Lights on a circuit board inside a drone have to show through its roof as one even bar.

1. The roof is ABS, 1.2 mm thick, with a round-ended slot 53.7 x 5.6 mm from x -41.6 to 12.1 on the centre line.
2. Its outer surface is at z 71.2 at x -40, 72.7 at x -15 and 73.8 at x 10, and curves down sideways on a 113.6 mm radius. The bar should lie flush with it.
3. Two roof pegs, 1.6 mm across, point down at x -44.3 and 14.8. Their ends are melted over to hold the strip.
4. Screw bosses at x -46 leave 12 mm of width between them. Leads pass 5 mm below the outer surface.
5. It must spread the light and survive the melting of the pegs.
6. Quantity: 50,000 a year.

Milky polycarbonate scatters the light, and it softens at a higher temperature than the ABS pegs, so the strip keeps its shape while they are melted over.

The piece is a bar on a flange. The bar is 53.5 x 5.4 mm, which leaves 0.1 mm all round in the slot, and its top follows the roof's double curve so that it lies flush. The flange is 8 mm wide and 63.5 mm long. It bears under the roof, so the strip cannot be pushed out, and it passes between the screw bosses. At 1.1 mm thick it stays well above the leads.

Each end of the flange has a 1.8 mm hole for a peg. Around the hole is a small flat pad 3.4 mm across, because the underside is curved and the melted head needs a level seat.

The model, in build123d:

```python
"""Light strip."""

import math
from functools import cache
from build123d import *

WALL = 1.2  # shells
DRAFT = 0.7
CROWN, CROWN_R = [(-66, 69.5), (-40, 71.2), (-15, 72.7), (10, 73.8), (30, 73.9), (50, 72.3), (66, 69.3), (84, 64.3)], 110
STRIP_FROM, STRIP_TO, STRIP_W, STRIP_EAR = -41.5, 12, 5.4, 2.8


def tan(degrees):
    return math.tan(math.radians(degrees))


def corners(points):
    """For each corner of an outline: its point, its radius and the two ways along its sides."""
    flat = [Vector(p[0], p[1]) for p in points]
    return [(p, q[2] if len(q) > 2 else 0, (flat[k - 1] - p).normalized(), (flat[(k + 1) % len(flat)] - p).normalized()) for k, (p, q) in enumerate(zip(flat, points))]


def outline(points):
    """A face on z = 0 from corners (x, y) or (x, y, radius)."""
    arcs = []
    for p, r, back, on in corners(points):
        half = math.radians(back.get_angle(on)) / 2
        arcs.append((p + back * (r / math.tan(half)), p + (back + on).normalized() * (r / math.sin(half) - r), p + on * (r / math.tan(half))) if r else (p, None, p))
    edges = []
    for (a, mid, b), after in zip(arcs, [*arcs[1:], arcs[0]]):
        edges += [Edge.make_three_point_arc(a, mid, b)] if mid else []
        edges += [Edge.make_line(b, after[0])] if (after[0] - b).length > 1e-6 else []
    return Face(Wire(edges))


def oblong(x0, x1, y0, y1, r=0):
    return [(x0, y0, r), (x1, y0, r), (x1, y1, r), (x0, y1, r)]


def drafted(shape, z0, z1, angle=DRAFT):
    """An outline or face, true at z0, drawn to z1 and narrowing by the angle."""
    face = shape if isinstance(shape, Face) else outline(shape)
    solid = Solid.extrude(face.moved(Pos(0, 0, z0)), (0, 0, z1 - z0))
    sides = [f for f in solid.faces() if abs(f.normal_at().Z) < 0.5]
    return solid.draft(sides, Plane((0, 0, z0), z_dir=(0, 0, z1 - z0)), angle) if angle else solid


def post(x, y, d, z0, z1, angle=DRAFT):
    """A round boss or core, d across at z0 and narrowing toward z1."""
    at, high = Plane((x, y, z0), x_dir=(1, 0, 0), z_dir=(0, 0, z1 - z0)), abs(z1 - z0)
    return Solid.make_cone(d / 2, d / 2 - high * tan(angle), high, at) if angle else Solid.make_cylinder(d / 2, high, at)


def bore(x, y, d, z0, z1):
    return post(x, y, d, z0, z1, 0)


def crown_z(x, y=0):
    curve = Edge.make_spline([(a, 0, b) for a, b in CROWN], parameters=[a for a, _ in CROWN])
    return curve.intersect(Plane.YZ.offset(x))[0].Z - y * y / (2 * CROWN_R)


@cache
def crown(under=0):
    """All that lies below the arched top, or so far under it."""
    drop = 40 ** 2 / (2 * CROWN_R)
    curve = Edge.make_spline([(a, 0, b - under) for a, b in CROWN], parameters=[a for a, _ in CROWN])
    sections = []
    for top in (curve @ (k / 8) for k in range(9)):
        left, right = top + Vector(0, 40, -drop), top + Vector(0, -40, -drop)
        sections.append(Wire([Edge.make_three_point_arc(left, top, right), *Wire.make_polygon([right, (top.X, -40, 20), (top.X, 40, 20), left], close=False).edges()]))
    return Solid.make_loft(sections)


def strip_shape(more):
    return oblong(STRIP_FROM - more, STRIP_TO + more, -STRIP_W / 2 - more, STRIP_W / 2 + more, STRIP_W / 2 + more)


def stakes():
    """The two pegs that hold the light strip: place, and the height of the strip's underside there."""
    return [(x, crown_z(x) - WALL - 1.2) for x in (STRIP_FROM - STRIP_EAR, STRIP_TO + STRIP_EAR)]


with BuildPart() as strip:
    add(drafted(oblong(STRIP_FROM - STRIP_EAR - 2.2, STRIP_TO + STRIP_EAR + 2.2, -4, 4, 2), 60, 78, 0))  # flange
    add(crown(WALL + 0.02), mode=Mode.INTERSECT)
    add(drafted(strip_shape(0), 60, 78, 0) & crown(0))
    add(crown(WALL + 1.1), mode=Mode.SUBTRACT)
    for x, z in stakes():
        add(bore(x, 0, 3.4, z, z + 0.6))
        add(bore(x, 0, 1.8, z - 1, z + 3), mode=Mode.SUBTRACT)

result = strip.part
```
